A fixed 3 mm dowel pin (m6, hardened) carries two gears in a servo, and its lower end needs a firm seat in a plastic deck. That seat is your part.

The deck is 2 mm thick, and its top face is zero. It has a moulded 4.5 mm hole, chamfered at the top. Below the deck the hole goes on, slightly narrower, to a closed floor 4.3 mm down; the pin's end comes to about 3.6 mm down and is pressed to height from above. The pin pushes sideways on its seat with up to 150 N, reversing whenever the steering does, and it must not turn or creep. A small bronze gear, 5.1 mm across at its lower end, spins just above, from 0.5 mm up, and needs something better than plastic to run on. 10,000 a year.

The hole's chamfer takes 0.3 mm off the depth that bears. A bare 3 mm pin in the 2 mm deck would press on the plastic with 150 / (3 x 1.7) = 29 MPa and work loose. This bush, 1.9 mm long with a 0.15 mm chamfer of its own, spreads the load over 4.5 x 1.45 mm, about 23 MPa.

It is turned from brass bar. The body is 4.55 mm across, 0.05 mm over its hole, and knurled so that it bites into the plastic and can't turn. A chamfer at its lower end starts it in the hole.

The bore is reamed to 2.99 mm, tight on the pin, with a lead-in at the top, where the pin enters. It goes right through, so the pin can be pressed to its height whatever its exact length.

The flange is 5.8 mm across and 0.4 mm thick. It sets the bush's depth, and gives the gear a brass face to run on with 0.1 mm of play.

The part in build123d (millimetres):

```python
"""Deck bush."""

from build123d import *

LEAD_IN = 0.3
BREAK = 0.15  # chamfer on turned edges
CENTRE_PIN_D = 3
CENTRE_PIN_PRESS = 0.01
BUSH_D, BUSH_PRESS, BUSH_L, FLANGE_D, FLANGE_T = 4.5, 0.05, 1.9, 5.8, 0.4


def section(points, x=0):
    """Half section of a round feature from (diameter, z) points, about the upright axis at x."""
    with BuildSketch(Plane.XZ) as half:
        with BuildLine():
            Polyline(*[(x + d / 2, z) for d, z in points], close=True)
        make_face()
    return half.sketch


bore = CENTRE_PIN_D - CENTRE_PIN_PRESS
seat_d = BUSH_D
press = BUSH_PRESS
flange_d = FLANGE_D

body_d = seat_d + press  # knurled 0.2 deep, and drawn smooth at the knurl's mean diameter
with BuildPart() as part:
    outside = [(body_d - 2 * BREAK, -BUSH_L), (body_d, BREAK - BUSH_L), (body_d, 0), (flange_d, 0), (flange_d, FLANGE_T)]
    revolve(section([(bore, -BUSH_L), *outside, (bore + 2 * LEAD_IN, FLANGE_T), (bore, FLANGE_T - LEAD_IN)]), Axis.Z)

result = part.part
```
